This body holds a two-handed lug press together on building sites; 3,000 a year. Datum is the 11.95 mm main pin on the ram's axis; 35 kN (proof 50 kN) pushes it from an M18 × 1.5 screw, knob seating at 194 mm. Between them a 16.85 mm wide ram slides, its sole 13 mm below, its guide held by 5 mm pins at 74.5 and 86.5 mm, 17.5 mm above. Lugs enter from above between 97 and 153 mm, where a nest with a 9.9 × 2.1 mm rail slides; each flank carries a riveted 47 × 22 mm scale. A 5.8 mm sprung plug rubs the screw at 178.5 mm, backed by an 8 mm pin 26 mm below the axis. A 4 mm stop stud seats 18.5 mm behind, 12.6 mm above. Two links, 16.8 mm over both, turn on the main pin with eyes of 8.5 mm radius. It is gripped 330 mm behind, or stood on the floor under 800 N.

The body is a C-clamp loaded off-centre, so I want cheeks, spine and grip in one piece, with no joint in the load path. It is drop forged in 42CrMo4 at 34 HRC, then milled and drilled.

A 17 mm slot leaves two 5.5 mm cheeks. Bearing at the main pin is 17,500/(12 × 5.5) = 265 MPa. A 9 mm keel deepens the spine and brings nominal stress at the bed beside the foot to about 200 MPa at 35 kN. The jaw's corners have 4 mm radii. At the 50 kN proof load the cheeks may still yield locally at the pin hole, which a test must settle.

The nest's rail runs in a 10 mm groove that stops short of the jaw's corner. Left sharp, the milled rims of slot, post, jaw and end block can cut a hand that places a lug, so they are broken by 0.3 mm after milling; the model notes this break but doesn't draw it.  The plug's bore starts on a spot face, because the forging slopes there. The grip is an I section that flares into a paddle; paddle and foot rest on the floor together.

The model, in build123d:

```python
"""Frame. The main pin's axis is the origin, at mid-width; X runs toward the knob and -Y is up."""

from functools import cache
from math import copysign, radians, tan
from build123d import *

DRAFT, EDGE, ROOT_R, WEB_HALF, WEB_DRAFT = 5, 2, 3, 2.5, 35
FADE_R, FAR = 400, 400  # the sweep into a paddle; a cut that runs right out
PIN_D = 12
HEAD_HALF, KEEL_HALF, FOOT_HALF, GRIP_HALF = 14, 4.5, 16.5, 7
CHEEK_TOP, BLOCK_TOP, BLOCK_ROUND = -23.5, -19.5, 10
HEAD = [(-12.5, -13, 4), (17, -13, 30), (42.5, CHEEK_TOP, 30), (99.5, CHEEK_TOP, 6), (99.5, 10.5, 4), (150.5, 10.5, 4), (150.5, BLOCK_TOP, 6),
        (196, BLOCK_TOP, 8), (196, 5, 50), (187, 33, 14), (150, 48, 10), (-12.5, 48, 4)]
CROWN = [(BLOCK_TOP - 0.3, 0, 0), (BLOCK_TOP + 2, HEAD_HALF + 0.2, BLOCK_ROUND), (0, HEAD_HALF + 0.2, 0), (0, 0, 0)]  # in y and z
BACK, BACK_DRAFT = [(-70, -44, 12), (220, -44, 12), (220, 45.5, 12), (14, 45.5, 12)], 30
KEEL = [(-36, 61.5, 3), (12, 34, 3), (178, 33, 3), (157, 61.5, 6)]
FOOT = [(118, 52, 5.5), (161, 52, 5.5), (161, 64, 5.5), (118, 64, 5.5)]
PANEL, PANEL_DEEP = [(10, 3, 5), (46, -15, 8), (62, -15, 4), (66, -8.5, 4), (88, -8.5, 5), (88, 23, 7), (25, 23, 6)], 0.8
DIMPLE, DIMPLE_DEEP = [(163, -2, 5), (180, -2, 5), (175, 19, 4), (165, 19, 4)], 1.5
POST_X, POST_R, POST_END = -14, 9, 12
GRIP = [(-389, 45, 3), (-310, 44, 300), (-258, 44, 300), (-47, 34.5, 6), (-19, 5, 4), (0, 5, 4), (24, 31, 4), (-22, 63, 12),
        (-250, 63, 300), (-345, 59, 200), (-389, 52, 3)]
GRIP_WEB = [(-345, 47.5, 5), (-258, 48, 200), (-45, 39.5, 10), (-14, 9.2, 7), (10, 34.8, 5.2), (-23.5, 58, 8), (-255, 58.5, 200), (-345, 62, 5)]
GRIP_FADE = (-215, -335)
GRIP_PADDLE = [(-225, 62, 58.5, 4), (-250, 62.6, 57.5, 7), (-275, 63.3, 56.5, 9.5), (-300, 63.4, 55.3, 12), (-325, 62.8, 54, 13.5),
               (-348, 61.6, 52.8, 13), (-366, 59.6, 51.3, 11), (-378, 57.4, 50, 8), (-385, 55.2, 49, 5), (-388, 53.2, 48.5, 2)]
BED_Y, JAW_X, BLOCK_X, END_X, JAW_R = 13, 97, 153, 194, 4
SLOT_W, SLOT_X, SLOT_R = 17, -9.5, 6
EDGE_BREAK = 0.3  # on the milled rims of slot, post, jaw and end block; not drawn
RELIEF_X, RELIEF_Y, RELIEF_R = -12, 10, 3  # room for the links' eyes
GROOVE_X, GROOVE_W, GROOVE_DEEP, GROOVE_ROOT = (100.5, 146), 10, 3.5, 1.5  # guides the nest; it ends short of the jaw's corner
STOP_X, STOP_Y = -18.5, -15
STUD_HEAD_H = 2.4
STUD_D = 4
STUD_DEEP = 12
POST_TOP = STOP_Y + STUD_HEAD_H
GUIDE_PINS = [(74.5, -17.5), (86.5, -17.5)]
GUIDE_SEAT = 4.97  # the cheeks are cut with an undersize dowel reamer
CROSS_PIN, CROSS_PIN_D = (178.5, 26), 8  # grooved pin ISO 8740, drawn plain
BRAKE_D = 6
SPOT_D, BRAKE_MOUTH = 8, 34  # the brake's bore starts on a spot face
SCREW_D = 18
PLATE_X = 128.5
PLATE_H = 22
RIVET = (2, 4, 3.5, 1.2)  # grooved pin ISO 8746 (shank, length, head, head height), drawn plain
RIVET_GRID = (40, 13.5)
RIVET_DEEP = 4.5
PLATE_Y = BED_Y + PLATE_H / 2
RIVETS = [(PLATE_X + i * RIVET_GRID[0] / 2, PLATE_Y + j * RIVET_GRID[1] / 2) for i in (-1, 1) for j in (-1, 1)]
BASE = (Align.CENTER, Align.CENTER, Align.MIN)


def outline(rows):
    """A polygon with round corners."""
    with BuildSketch() as face:
        Polygon(*[row[:2] for row in rows], align=None)
        for x, y, r in rows:
            if r:
                fillet(face.vertices().sort_by_distance((x, y))[0], r)
    return face.sketch


def pad(face, height, draft=DRAFT, edge=EDGE, fade=None):
    """A drafted, round-edged pad on the parting; over the span fade it sinks to the web."""
    with BuildPart() as part:
        extrude(face, height + bool(fade), dir=(0, 0, 1), taper=draft)
        if fade:
            with BuildSketch(Plane.XZ):
                low = WEB_HALF + 0.5
                add(outline([(-FAR, 0, 0), (FAR, 0, 0), (FAR, height, 0), (fade[0], height, FADE_R), (fade[1], low, FADE_R), (-FAR, low, 0)]))
            extrude(amount=FAR, both=True, mode=Mode.INTERSECT)
        top = [f for f in part.faces() if f.normal_at().Z > 0.99]
        fillet(Shell(top).edges().filter_by(lambda e: sum(e in f.edges() for f in top) == 1), edge)
    return part.part


def dent(rows, top, floor, edge=ROOT_R):
    """The die's boss that sinks a recess from top to floor."""
    return pad(outline(rows), top + 0.3 - floor, WEB_DRAFT, edge).mirror(Plane.XY).moved(Pos(Z=top + 0.3))


def paddle(rows):
    """The outer flange, flared into a leaf that is domed for the palm."""
    with BuildPart() as part:
        for x, outer, inner, half in rows:
            thick = inner - outer
            lean = copysign(half * tan(radians(DRAFT)), thick)
            rim = inner - lean - 0.25 * thick
            with BuildSketch(Plane.YZ.offset(x)):
                with BuildLine():
                    Bezier((outer, 0), (outer + 0.8 * lean, 0.8 * half), (outer + lean + 0.15 * thick, half), (rim, half))
                    Bezier((rim, half), (inner - lean, half), (inner - lean, half), (inner, 0))
                    Line((inner, 0), (outer, 0))
                make_face()
        loft()
    return part.part


def pocket(x0, x1, width, r, floor, root=0):
    """A round-cornered pocket, open toward -Y."""
    with BuildPart() as part:
        with BuildSketch(Plane.XZ.offset(-floor)):
            with Locations(((x0 + x1) / 2, 0)):
                if 2 * r < width:
                    RectangleRounded(x1 - x0, width, r)
                else:
                    SlotOverall(x1 - x0, width)
        extrude(amount=FAR)
        if root:
            fillet(part.edges().group_by(Axis.Y)[-1], root)
    return part.part


def drilled(d, depth, at, along):
    """A blind hole with the drill's point."""
    with BuildPart() as part:
        with BuildSketch(Plane.XZ):
            Polygon((0, 0), (d / 2, 0), (d / 2, depth), (0, depth + d / 2 / tan(radians(59))), align=None)
        revolve(axis=Axis.Z)
    return Plane(at, z_dir=along) * part.part


@cache
def frame_forging():
    with BuildPart() as head:
        add(pad(outline(HEAD), HEAD_HALF))
        add(pad(outline(BACK), HEAD_HALF, BACK_DRAFT, 4), mode=Mode.INTERSECT)
        add(dent(PANEL, HEAD_HALF, HEAD_HALF - PANEL_DEEP, 1), mode=Mode.SUBTRACT)
        add(dent(DIMPLE, HEAD_HALF, HEAD_HALF - DIMPLE_DEEP, 2), mode=Mode.SUBTRACT)
        with BuildSketch(Plane.YZ.offset(BLOCK_X - 10)):  # the end block's rounded crown
            with Locations((BLOCK_TOP, HEAD_HALF)):
                Rectangle(24, 24)
            add(outline(CROWN), mode=Mode.SUBTRACT)
        extrude(amount=FAR, mode=Mode.SUBTRACT)
        add(pad(outline(KEEL), KEEL_HALF))
        add(pad(outline(FOOT), FOOT_HALF, edge=ROOT_R))
        roots = head.edges().filter_by(GeomType.LINE).filter_by_position(Axis.Z, KEEL_HALF - 0.01, KEEL_HALF + 0.01)
        fillet([roots.sort_by_distance((PLATE_X, y, KEEL_HALF))[0] for y in (BACK[2][1], FOOT[0][1])], ROOT_R)  # head and foot blend into the keel
    with BuildPart() as frame:
        add(pad(outline(GRIP), GRIP_HALF, fade=GRIP_FADE))
        add(dent(GRIP_WEB, GRIP_HALF, WEB_HALF), mode=Mode.SUBTRACT)
        add(paddle(GRIP_PADDLE))
        add(head.part)
        with BuildSketch():  # stop post
            with Locations((POST_X, 0)):
                add(outline([(0, POST_TOP - 2, 0), (-POST_R, POST_TOP - 1, 1), (-POST_R, POST_END, 4), (0, POST_END + 1, 0)]))
        revolve(axis=Axis((POST_X, 0, 0), (0, 1, 0)), revolution_arc=180)
        mirror(about=Plane.XY)
    return frame.part


with BuildPart() as frame:
    add(frame_forging())
    with BuildSketch():  # jaw opening, knob seat, top of the post
        add(outline([(JAW_X, -FAR, 0), (BLOCK_X, -FAR, 0), (BLOCK_X, BED_Y, JAW_R), (JAW_X, BED_Y, JAW_R)]))
        with Locations((END_X + 10, 0)):
            Rectangle(20, FAR)
        with Locations((POST_X, POST_TOP - 5)):
            Rectangle(4 * POST_R, 10)
    extrude(amount=FOOT_HALF, both=True, mode=Mode.SUBTRACT)
    add(pocket(SLOT_X, JAW_X + 20, SLOT_W, SLOT_R, BED_Y), mode=Mode.SUBTRACT)
    add(pocket(RELIEF_X, 10, SLOT_W, RELIEF_R, RELIEF_Y), mode=Mode.SUBTRACT)
    add(pocket(*GROOVE_X, GROOVE_W, GROOVE_W / 2, BED_Y + GROOVE_DEEP, GROOVE_ROOT), mode=Mode.SUBTRACT)
    with BuildSketch():  # pin holes
        Circle(PIN_D / 2)
        with Locations(GUIDE_PINS):
            Circle(GUIDE_SEAT / 2)
        with Locations(CROSS_PIN):
            Circle(CROSS_PIN_D / 2)
    extrude(amount=FOOT_HALF, both=True, mode=Mode.SUBTRACT)
    with Locations(Plane.YZ.offset(BLOCK_X)):
        Cylinder(SCREW_D / 2, END_X - BLOCK_X, align=BASE, mode=Mode.SUBTRACT)
    with Locations(Plane((CROSS_PIN[0], 0, 0), z_dir=(0, 1, 0))):
        Cylinder(BRAKE_D / 2, BRAKE_MOUTH, align=BASE, mode=Mode.SUBTRACT)
        with Locations((0, 0, BRAKE_MOUTH)):
            Cylinder(SPOT_D / 2, FAR, align=BASE, mode=Mode.SUBTRACT)
    add(drilled(STUD_D, STUD_DEEP, (STOP_X, POST_TOP, 0), (0, 1, 0)), mode=Mode.SUBTRACT)
    add([drilled(RIVET[0], RIVET_DEEP, (x, y, side * HEAD_HALF), (0, 0, -side)) for x, y in RIVETS for side in (1, -1)], mode=Mode.SUBTRACT)

result = frame.part
```
